- Finger lever that turns the steel pin locking a folding drone arm. 18,000 a year, used outdoors.
- Datum: pin axis, at the top face of a 2 mm hub plate; x points out along the arm.
- The pin is 5 mm, knurled, and ends 7.8 mm above the plate.
- The plate has a quarter-circle slot, 3.4 mm wide, on a 10 mm radius from the -x side to the -y side. Its -x end opens to a 4.2 mm hole.
- A spring under the plate pulls pin and lever down with 15 N. Shut, the lever must drop into the wide end; lifting it 0.4 mm must free it to turn 90°.
- Shut, it lies along x. The arm beneath rises to 4.6 mm above the plate at x = 25.
- Screw heads 1.65 mm high stand in its sweep.

The lever needs a grip, a press seat and a detent, and one moulding in PA6-GF30 gives all three. The wing's underside stands 5.5 mm above the plate, which clears the arm by 0.9 mm at the tip and passes over the screw heads. It is 40.5 mm long, with the longer end pointing out along the arm as the handle.

A 9.6 mm boss takes the pin in a 4.95 mm bore, 0.05 mm under the pin's size. On the short end a peg reaches through the slot. Its tip is 3.2 mm thick and runs freely in 3.4 mm. Over the last 0.4 mm below the plate's face it widens to 4.1 mm, so the spring seats this cone in the 4.2 mm hole and a 0.4 mm lift releases it. The slot's ends stop the peg at both ends of the turn.

Four pockets from above leave ribs of 2 mm and similar walls, so that the 11.5 mm deep wing does not sink as it cools. The mould parts at the wing's underside.

CAD program (CadQuery, mm):

```python
"""Lock lever. Its peg runs in a quarter-circle slot of the upper plate; shut, the wave spring draws the peg's cone into the slot's wider end."""

from math import sqrt
import cadquery as cq

DRAFT = 1
SHIM = 0.3
PLATE = 2
LOCK_PIN_D = 5
LOCK_PIN_LENGTH = 11
WAVE_GAP = 0.9
KEY_Z = -PLATE - WAVE_GAP - SHIM
DETENT_D, DETENT = 4.2, 0.4
LEVER_ENDS = ((-11, 0, 4.5), (19, 0, 6))
LEVER_BOSS_D, LEVER_UNDER, LEVER_TOP = 9.6, 5.5, 17
LEVER_POCKETS = ((-9, 8, 4.6, 9), (0, 6, 5.4, 6), (8.5, 7, 6.2, 9), (18, 8, 7, 9))  # x, length, width, depth
PEG_R = 10
PEG_D = 3.2
PEG_POST_D = 4.8


def turned(*profile):
    """A solid of revolution about z from (radius, z) corners."""
    return cq.Workplane("XZ").polyline(profile).close().revolve(360, (0, 0), (0, 1))


(x0, y0, r0), (x1, y1, r1) = LEVER_ENDS
c = (r0 - r1) / (x1 - x0)
s = sqrt(1 - c**2)

lever = (
    cq.Workplane("XY", origin=(0, 0, LEVER_UNDER))
    .moveTo(x0 + r0 * c, y0 - r0 * s)
    .lineTo(x1 + r1 * c, y1 - r1 * s)
    .threePointArc((x1 + r1, y1), (x1 + r1 * c, y1 + r1 * s))
    .lineTo(x0 + r0 * c, y0 + r0 * s)
    .threePointArc((x0 - r0, y0), (x0 + r0 * c, y0 - r0 * s))
    .close()
    .extrude(LEVER_TOP - LEVER_UNDER, taper=DRAFT)
    .faces(">Z")
    .edges()
    .fillet(1.2)
)
lever = lever.union(turned((0, 0), (LEVER_BOSS_D / 2 - 0.1, 0), (LEVER_BOSS_D / 2, LEVER_UNDER), (0, LEVER_UNDER)))

peg = turned(
    (0, 0.2 - PLATE),
    (PEG_D / 2, 0.2 - PLATE),
    (PEG_D / 2 + 0.04, -DETENT),
    (DETENT_D / 2 - 0.05, 0),
    (PEG_POST_D / 2, LEVER_UNDER),
    (0, LEVER_UNDER),
)
lever = lever.union(peg.translate((-PEG_R, 0, 0)))

for x, length, width, depth in LEVER_POCKETS:
    outline = cq.Sketch().rect(length, width).vertices().fillet(2)
    pocket = (
        cq.Workplane(cq.Plane((x, 0, LEVER_TOP), (1, 0, 0), (0, 0, -1)))
        .placeSketch(outline)
        .extrude(depth, taper=DRAFT)
    )
    lever = lever.cut(pocket)

r, depth = LOCK_PIN_D / 2 - 0.025, LOCK_PIN_LENGTH + KEY_Z
lever = lever.cut(turned((0, 0), (r + 0.4, 0), (r, 0.4), (r, depth), (0, depth)))

result = lever
```
